Hub half of a plug joint for a drone's removable arm. Datum: mating face on the arm's axis, z outward; seen from outside, x right, y up.

- Plug nose: 18 mm across, 7.8 long, with two keyways of 2.6 mm radius centred on its rim at −50° and 130°. Arms keyed otherwise must not enter.
- Five live pins: 4.5 mm bodies at (0, 0) and (±5.6, 0), 2.8 mm at (0, ±5.6). They reach 5.5 mm out and 6 back. Each has a 2 mm collar, a 1.5 mm neck and a barb 0.3 mm larger than the neck's bore.
- The plug must be aligned before the pins touch.
- Carbon plates above and below, inner faces at y = ±11.5, each with a slot for a 3 × 10 mm tab at z = 4.5. They may close by 1.2 mm and must not squeeze this part.
- M3 screws from above at x = ±12.5, z = 2.5, reaching 8 mm in.
- A clamp starts at z = 9.
- Twist: 8 N m.
- 90 a year.

Live pins between conducting carbon plates call for an insulator, and the barbs need one that gives a little. Nylon does both. At 90 a year it is milled from block in two set-ups, and the screw holes are tapped in a jig.

A hood 7.5 mm deep surrounds the pins, which reach 5.5 mm, so the plug enters it 2 mm before contact, and is centred and turned right by then. The hood is 18.15 mm across. Its two keys carry the twist: 8 N m at a radius of about 8 mm is 500 N each, or some 14 MPa in shear at their roots.

Each bore has a waist. The pin's collar stops on one side of it and the barb snaps in behind, which holds the pin against push and pull. A round shroud runs 6.5 mm back over the solder cups.

The body hangs from the upper plate and ends 1.3 mm above the lower one, more than the plates can close. Tabs into both plates locate it.

The model, in build123d:

```python
"""Arm socket."""

from math import hypot
from build123d import *

SPINS = [(-1) ** (k + 1) for k in range(6)]  # -1 is clockwise from above; the other three arms carry the legs
SHEET = 2
CORNER = 1.3  # inside corners of routed pieces
CHAMFER = 0.5  # lead-ins
M3 = 3
M3_CORE = 2.5
CLAMP_W = 31
CLAMP_H = 11.5
SCREW_PITCH = 25
TAB_W = 10
PLATE_FACE = CLAMP_H + SHEET
SOCKET_AT, SOCKET_TAB_AT, SOCKET_TAB_T = 41.5, 43.5, 3  # its screws and its tabs, from the hub's centre
SOCKET_CLEAR, SOCKET_TAP, SOCKET_DRILL = 1.3, 9.5, 12
MATING_FACE, HOOD_L, HOOD_FLOOR, SHROUD_D, SHROUD_L = 39, 7.5, 2, 19, 6.5
NOSE_D = 18
NOSE_PLAY = 0.15
KEY_R, KEY_BLEND, KEY_ANGLE = 2.6, 1.3, 50  # the two keys lie to one side of the phases on clockwise arms, and to the other on leg arms
CONTACT_PITCH, SEAT_PLAY = 5.6, 0.1
PHASE_BODY = 4.5
LAMP_BODY = 2.8
PIN_COLLAR = 2
WAIST_L, BARB = 1.5, 0.3  # a contact's collar stops on the waist of its bore, and its barb, so much larger, snaps in behind it
PHASE_SPOTS = [(k * CONTACT_PITCH, 0) for k in (-1, 0, 1)]
LAMP_SPOTS = [(0, k * CONTACT_PITCH) for k in (-1, 1)]
CONTACTS = ((PHASE_SPOTS, PHASE_BODY), (LAMP_SPOTS, LAMP_BODY))
BOTTOM = (Align.CENTER, Align.CENTER, Align.MIN)
TOP = (Align.CENTER, Align.CENTER, Align.MAX)


def keyed_round(spin, play=0):
    """The section of a plug's nose, or with play that of its hood. Its two keyways lie opposite each other, so that it mates either way up."""
    with BuildSketch() as section:
        Circle((NOSE_D + play) / 2)
        with PolarLocations(NOSE_D / 2, 2, spin * KEY_ANGLE):
            Circle(KEY_R - play / 2, mode=Mode.SUBTRACT)
        fillet([v for v in section.vertices() if abs(v.Y) > KEY_R and hypot(v.X, v.Y) > NOSE_D / 2 - CHAMFER], KEY_BLEND + play / 2)
    return section.sketch


def contact_bores(collar, length):
    """The five bores, from a mating face at z = 0. Each has a waist, which holds its contact against the push and the pull of plugging."""
    with BuildPart() as bores:
        for spots, body in CONTACTS:
            with Locations(*spots):
                Cylinder((body + SEAT_PLAY) / 2, collar, align=BOTTOM)
                Cylinder((body - BARB) / 2, length, align=BOTTOM)
                with Locations((0, 0, length)):
                    Cylinder((body + SEAT_PLAY) / 2, length - collar - WAIST_L, align=TOP)
    return bores.part


spin = SPINS[0]

hood, bores = keyed_round(spin, NOSE_PLAY), contact_bores(PIN_COLLAR, SHROUD_L)
with BuildPart() as socket:
    with BuildSketch(Plane.XY.offset(-HOOD_FLOOR)):
        with Locations((0, SOCKET_CLEAR / 2)):
            Rectangle(CLAMP_W, 2 * CLAMP_H - SOCKET_CLEAR)
            with GridLocations(TAB_W + 2 * CORNER, 2 * CLAMP_H - SOCKET_CLEAR, 2, 2):
                Circle(CORNER, mode=Mode.SUBTRACT)
    extrude(amount=HOOD_FLOOR + HOOD_L)
    with Locations((0, 0, SOCKET_TAB_AT - MATING_FACE)):
        Box(TAB_W, 2 * PLATE_FACE, SOCKET_TAB_T)
    Cylinder(SHROUD_D / 2, SHROUD_L, align=TOP)  # covers the solder cups
    extrude(hood, HOOD_L, dir=(0, 0, 1), mode=Mode.SUBTRACT)
    chamfer(socket.faces().sort_by(Axis.Z)[-1].inner_wires()[0].edges(), CHAMFER)
    add(bores, rotation=(180, 0, 0), mode=Mode.SUBTRACT)
    with Locations(Plane.XZ.offset(-CLAMP_H)), Locations(*[(s * SCREW_PITCH / 2, SOCKET_AT - MATING_FACE) for s in (-1, 1)]):
        Cylinder(M3 / 2, SOCKET_TAP, align=BOTTOM, mode=Mode.SUBTRACT)
        Cylinder(M3_CORE / 2, SOCKET_DRILL, align=BOTTOM, mode=Mode.SUBTRACT)

result = socket.part
```
